Please design the cover over the fuse opening in a robot's deck. It comes off by hand tools whenever a fuse has to be changed, and it must keep out rain and hose water.

It sits on a steel ring that stands 10 mm above the deck. Measured from the ring's axis, the opening is 92 mm in diameter and the flat top face reaches 110 mm. Three lobes of 7 mm radius stand on a 110 mm circle, equally spaced, each with an M4 thread 10 mm deep. A foam ring, 92 mm inside, 102.6 mm outside and 3 mm thick, makes the seal and should be squeezed to 2 mm. Water must not lie on top. The only load is the pull of the screws. We make five robots a year.

Two things matter: the foam must be squeezed by the right amount, however hard the screws are tightened, and water must run off.

For the first, the underside has a recess 103 mm in diameter and 2 mm deep. The 3 mm foam sits in it, and the rim outside the recess lands metal to metal on the ring. For the second, the top rises 10 mm in a dome from the 4 mm rim to a small flat.

The rim is 124 mm across, which just covers the lobes. Three 4.5 mm holes on the 110 mm circle clear the recess by 1.25 mm, so the screws stay outside the seal.

All faces but the holes are round about one axis, so I turn it from an aluminium slug and paint it. The dome stays solid: the piece weighs only about 0.2 kg, and hollowing it would add turning for little gain at five a year.

The part in CadQuery (millimetres):

```python
"""Hatch. A dome over the fuses; its rim seats on the coaming round the seal."""

import cadquery as cq

HATCH_D = 124
HATCH_PCD = 110
HATCH_T = 4
HATCH_DOME_D = 98
HATCH_DOME_H = 10
HATCH_FLAT_D = 20
HATCH_SEAL_D = 103
HATCH_RECESS = 2
CLEAR = {3: 3.4, 4: 4.5, 5: 5.5, 6: 6.6, 8: 9, 10: 11}

rim, top, flat = HATCH_D / 2, HATCH_T + HATCH_DOME_H, HATCH_FLAT_D / 2
hatch = (
    cq.Workplane("XZ")
    .moveTo(0, top)
    .lineTo(flat, top)
    .tangentArcPoint((HATCH_DOME_D / 2, HATCH_T), relative=False)
    .lineTo(rim - 0.5, HATCH_T)
    .lineTo(rim, HATCH_T - 0.5)
    .lineTo(rim, 0)
    .lineTo(0, 0)
    .close()
    .revolve(360, (0, 0, 0), (0, 1, 0))
)
seal_recess = cq.Workplane("XY").circle(HATCH_SEAL_D / 2).extrude(HATCH_RECESS)
screw_holes = (
    cq.Workplane("XY")
    .polarArray(HATCH_PCD / 2, 60, 360, 3)
    .circle(CLEAR[4] / 2)
    .extrude(top)
)

result = hatch.cut(seal_recess).cut(screw_holes)
```
